Each stair sensor of a floor-cleaning robot looks down through a window that this part closes; with five to a robot, 150,000 are needed a year. The window is a round-ended hole, 19 × 5.4 mm, in a plastic floor 1.5 mm thick. Measured from the window's centre and the floor's outer face, a circuit board lies 7 mm inside, with an infrared emitter and a receiver up to 2.1 mm high facing out. An opaque wall of the floor stands between the two, from x = 1.3 to 2.7 mm. It crosses the whole window and runs in, 4.3 mm wide, to 0.2 mm from the board. The board is 7.4 mm wide, has a 2 mm hole at x = -9 mm, and is screwed to a 4.8 mm boss at x = 16 mm. Dust must stay out, and as little light as possible may pass from emitter to receiver inside the part.

Light is the hard point. A single clear pane would carry infrared from the emitter sideways into the receiver, so the pane is split: a slot 1.7 mm wide lets the opaque wall through, with 0.15 mm on each side. Behind the window two side walls join the halves, so it stays one piece. The light that these carry past the wall, and that slips through the gaps of 0.3 to 0.4 mm beside it and 0.2 mm at the board, is to be tested.

Smoked PC passes infrared and hides the electronics, and moulding gives the clear faces directly. The nose, 18.8 × 5.2 mm, fills the hole flush with the floor. Behind it a 22.6 × 7.4 mm body makes a shoulder that bears on the floor round the hole. The body is 5.5 mm deep, just the space to the board, so the board keeps it in its hole and it needs no screw itself. It is not clamped, though: body and boss end level, so a body moulded slightly short would lie loose but for its sealant. A 1.9 mm peg in the board's hole keeps the two in line. The panes are 1.2 mm thick, and the hollow behind them clears the components.

Fitted dry, the part does not keep dust out: on each side of the opaque wall a slit 0.15 mm wide runs from the outer face straight into the hollow, and a loose shoulder is no seal. So it is bedded in black silicone. Just before the part is pushed in, a bead 0.5 mm thick is laid on the floor round the hole, and one along each face of the wall in the window, joined to the first at both ends. The board is screwed down while the silicone is soft, and what comes out in front is wiped off the panes. The silicone is an alkoxy-curing grade, since the oxime from other neutral-cure ones can crack PC, and low in volatiles, which could foul the contacts of switches in the robot.

The model, in CadQuery:

```python
"""Cliff lens. x and y start at the window's centre; +z points out of the robot, with the floor's outer face at z = 70 and the board at z = 63."""

import cadquery as cq

DRAFT = 0.6
CLIFF_Z = 70
CLIFF_BOARD_Z = 63
CLIFF_PEG = -9
CLIFF_WINDOW, CLIFF_BOARD = (19, 5.4), (-11.5, 19.5, 7.4)
CLIFF_SHADE = (1.3, 2.7, 2.15)  # a wall of the chassis between emitter and receiver: from, to, half width


def prism(x, wide, long, r, z0, z1):
    """An extrusion from z0 to z1 that narrows by its draft."""
    outline = cq.Sketch().rect(wide, long).vertices().fillet(r)
    return cq.Workplane("XY", origin=(x, 0, z0)).placeSketch(outline).extrude(z1 - z0, taper=DRAFT)


long, wide = CLIFF_WINDOW
seat = CLIFF_Z - 1.5

lens = prism(0, long + 3.6, CLIFF_BOARD[2], 2, CLIFF_BOARD_Z, seat)
window = cq.Workplane("XY", origin=(0, 0, seat)).slot2D(long - 0.2, wide - 0.2).extrude(CLIFF_Z - seat, taper=1)
lens = (
    lens.union(window)
    .cut(prism(1, long - 4, wide - 0.4, 1, CLIFF_BOARD_Z - 1, seat - 1.1))
    .cut(prism(0.5, long - 6, wide - 2.6, 1, seat - 2, CLIFF_Z - 1.2))
)

x0, x1, half = CLIFF_SHADE  # in the window, silicone fills the 0.15 on each side of this wall
middle, gap = (x0 + x1) / 2, x1 - x0 + 0.3
lens = lens.cut(
    cq.Workplane("XY", origin=(middle, 0, seat - 2)).rect(gap, 2 * half + 0.3).extrude(CLIFF_Z + 1 - (seat - 2))
).cut(
    cq.Workplane("XY", origin=(middle, 0, seat)).rect(gap, 2 * wide).extrude(CLIFF_Z + 1 - seat)
)

peg = cq.Workplane("XY", origin=(CLIFF_PEG, 0, CLIFF_BOARD_Z)).circle(1.9 / 2).extrude(-1.8)
result = lens.union(peg)
```
